A robot's service hatch wraps round its tower. The front of the hatch's right wing must not be sprung outward or tilted while the hatch is locked. This part, inside the fixed side shell, receives a peg on the wing. Right is as seen by someone who stands in front of the robot and faces it. x is measured to the right of the robot's middle, y ahead of the axle, z above ground.

- Peg: 10 mm, level, pointing ahead, axis at x = 206, z = 560. With the hatch shut its coned tip reaches y = 42.
- The hatch slides on and off along y, by hand and unseen.
- Side shell: formed ASA, 3 mm. Its inner face is at x = 228 ahead of y = 17, leaning inward by 1 in 20 as it rises. Astern of that it slopes inward to its edge at y = -7.
- Load: 150 N sideways on the peg.
- Outdoor temperatures, mostly dry.
- 24 a year.

The peg runs 22 mm inboard of the shell, and the shell just outside its mouth is sloped. So I split the part in two: a block round the peg, and a pad further ahead where the shell is flat.

The block has a 10.6 mm hole, 18 mm long, with a 1 mm lead-in at the mouth; 0.3 mm all round suits a hatch that is fitted blind. The hole goes right through, because the tip runs on to y = 42. The pad starts at x = 220 and so stays clear of it.

The pad is 36 × 36 mm and 8 mm thick, bonded to the shell. The block stays 1 mm further off the skin, so it cannot ride on the ridge where the slope begins. The two meet in a neck 22 mm tall and 7 mm thick. There 150 N at the hole's mouth, 17 mm away, gives 14 MPa, about a third of what PA12 bears.

It is sintered: the lean and the trimmed back need no extra work.

CAD program (CadQuery, mm):

```python
"""Right wing socket. The brief's x is counted the other way here: the finished part lies at negative x, with the peg's axis at x = -206."""

import math
import cadquery as cq

WALL = 3  # thermoformed ASA, after drawing
BOND = 0.15  # glue line
WAIST_Z = 385
SILL_Z = 463  # hatch opening
FLANK_X, LEAN = 240, 0.05  # half width at the waist joint; the tower leans in
SLANT = 0.305  # the navy strips lean back
STEP, STEP_RUN = 10, 22  # bevel from the navy frame down to the hatch


def flank_x(z):
    return FLANK_X - LEAN * (z - WAIST_Z)


def hatch_y(z):
    return 23 - SLANT * (z - SILL_Z)


PEG_HOLE = 10.6
WING_PEG = (206, 30, 560)
BEHIND = WALL + BOND


def flank_block(x, y, z, depth):
    """A block from x out to that deep under the leaning flank, between two limits in y and in z."""
    skin = [(flank_x(h) - depth * math.hypot(1, LEAN), h) for h in z]
    return (
        cq.Workplane("XZ", origin=(0, y[1], 0))
        .polyline([(x, z[0]), *skin, (x, z[1])])
        .close()
        .extrude(y[1] - y[0])
    )


def hatch_bevel(z, depth):
    """The pocket beside the hatch's slanted edge, around the height z, that deep under the skin."""
    slope = STEP_RUN / STEP
    floor = -STEP - depth * math.hypot(1, 1 / slope)
    section = cq.Plane(
        origin=(flank_x(z) + floor, hatch_y(z), z),
        xDir=(-LEAN * SLANT, 1 + LEAN**2, SLANT),
        normal=(LEAN, SLANT, -1),
    )
    top = STEP + 6
    return (
        cq.Workplane(section)
        .polyline([(-60, 0), (0, 0), (top * slope, top), (-60, top)])
        .close()
        .extrude(40, both=True)
    )


def make_left_wing_socket():
    x, y, z = WING_PEG
    # clear of the bevel's ridge
    boss = flank_block(x - 10, (y - 18, y), (z - 11, z + 11), BEHIND + 1).cut(hatch_bevel(z, BEHIND + 1))
    pad = flank_block(x + 14, (y - 4, y + 32), (z - 18, z + 18), BEHIND)
    return (
        boss.union(pad)
        .copyWorkplane(cq.Workplane("XZ", origin=(x, y - 18, z)))
        .hole(PEG_HOLE)
        .faces("<Y")
        .edges("%CIRCLE")
        .chamfer(1)  # lead-in at the mouth
    )


result = make_left_wing_socket().mirror("YZ")
```
